Students clip a hand control onto the tail of a small robot. It has three clips: earth in the middle, and a button signal on each side. The earth pin exists already, a 0.8 mm wire standing upright. You design the signal pin, which carries no power.

Datum: the body's back at your hole, whose centre is 2 mm beside the earth pin. The hole is 0.9 mm in diameter and goes through 3 mm of ABS; nothing may stick out below. A plastic collar with a 0.9 mm bore slides on from the top and sits about 5 mm up, as a stop for the clip. A thin lead is soldered on below the collar before the pin goes in.

At the tips the clips need 3 mm or more between centres, about 10 mm above the back. Build quantity is 40 a year, two to a robot.

Holes 2 mm apart are too close for the clips, so the pin has to lean away from its neighbour. It stands straight for 1 mm above the back, then leans 8° outward for 9 mm. That sets its tip 3.25 mm from the earth pin's centre, 9.9 mm up.

I use 0.8 mm brass wire, which fits the hole with 0.1 mm for glue and still passes through the collar. It is tinned for the lead and for clean contact with the clip.

The pin goes 2.5 mm into the body and so stops 0.5 mm short of the underside. A single bend of 1.2 mm radius lets the same piece serve on either side, turned half round.

The part in build123d (millimetres):

```python
"""Tether pin."""

from math import cos, radians, sin, tan
from build123d import *

BUS_D = 0.8
BUS_R = 1.2
PIN_H = 10
PIN_KINK = 1
PIN_LEAN = 8
PIN_SINK = 2.5


def leaning(angle):
    """A unit step upward that leans by the angle toward +y, away from the earth pin."""
    return Vector(0, sin(radians(angle)), cos(radians(angle)))


def pin_corners():
    kink = Vector(0, 0, PIN_KINK)
    return [Vector(0, 0, -PIN_SINK), kink, kink + leaning(PIN_LEAN) * (PIN_H - PIN_KINK)]


corners = pin_corners()
d = BUS_D
radius = BUS_R
square = False

radii = radius if isinstance(radius, list) else [radius] * (len(corners) - 2)
with BuildPart() as wire:
    with BuildLine() as centre:
        here = corners[0]
        for before, corner, after, r in zip(corners, corners[1:], corners[2:], radii):
            come, go = (corner - before).normalized(), (after - corner).normalized()
            back = r * tan(radians(come.get_angle(go) / 2))
            if (corner - come * back - here).length > 1e-6:
                Line(here, corner - come * back)
            here = corner + go * back
            TangentArc(corner - come * back, here, tangent=come)
        Line(here, corners[-1])
    with BuildSketch(Plane(corners[0], z_dir=corners[1] - corners[0])):
        if square:
            Rectangle(d, d)
        else:
            Circle(d / 2)
    sweep(path=centre.wire())

result = wire.part
```
